- Task: hold the fixed axle of a hub motor down on its suspension arm, against turning and tilting, so that the motor can be lifted out upward.
- Datum: the axle's inner end, on its centre line.
- Axle: plain steel shank, 11.97 mm diameter, with a 7 mm bore for the motor's leads, free from 0 to 28 mm.
- Arm: aluminium, 10 mm thick, under the axle from 0 to 25 mm. Its top face lies 0.5 mm below the centre line and has a matching half-round seat. Four M4 threads stand 13 mm apart along the axle and 20 mm across, centred at 12.5 mm.
- A spacer ring, 16 mm outside, bears on the outboard faces at 25 mm and sets the wheel's place.
- Loads: 2 N m about the axle; 100 N upward at the tyre, 108.5 mm from the datum.
- Indoor use, with vibration from tile joints.
- 6,000 a year.

Since the motor must lift out, the part is the loose cap of a split clamp. It is sawn from 30 x 10 mm aluminium bar, 25 mm long, which brings its end face flush with the arm for the spacer. One milling set-up adds the groove and four 4.5 mm holes.

The groove has the axle's 6 mm radius, but its centre lies 0.5 mm below the cap's face. A 1 mm gap to the arm therefore stays open, and the screws press on the axle instead of closing the joint.

With 0.75 kN per screw, the grip is 0.15 x 3,000 N x 12 mm = 5.4 N m, against 2 N m. The tyre's load tilts the axle with 100 N x 96 mm = 9.6 N m. Over the 13 mm between the screw pairs this is 740 N, against 1.5 kN of preload in each pair. Above the groove, 4.5 mm of metal remain. At worst the axle bears only along the groove's crown, and the screws on each side bend this bridge with 1.5 kN x 10 mm = 15 N m. Over a section of 25 x 4.5² / 6 = 84 mm³ that is 178 MPa, where 6061-T6 yields from 240 MPa. So the screws are tightened to 0.6 N m and no further. Preload set by torque scatters by some 30%: at the top that makes 231 MPa, and at the bottom it leaves 3.8 N m of grip and 1 kN in each pair, which still hold. Thread lock keeps the screws from working loose over the tile joints.

The model, in build123d:

```python
"""Axle block.

The origin is the middle of the cap's lower face: 12.5 mm along the axle from its inner end, and 0.5 mm above its centre line.
x runs along the axle, and z up.
"""

from build123d import *

AXLE_D = 12
AXLE_BLOCK, AXLE_SCREW_PITCH, CLAMP_GAP = (25, 30, 10), (13, 20), 1  # the cap of the split clamp
SLIP = 0.03

with BuildPart() as piece:
    with BuildSketch():
        Rectangle(*AXLE_BLOCK[:2])
    extrude(amount=AXLE_BLOCK[2])
    with BuildSketch(Plane.YZ), Locations((0, -(CLAMP_GAP + SLIP) / 2)):
        Circle(AXLE_D / 2)
    extrude(amount=AXLE_BLOCK[0], both=True, mode=Mode.SUBTRACT)
    with GridLocations(*AXLE_SCREW_PITCH, 2, 2):
        Hole(2.25)

result = piece.part
```
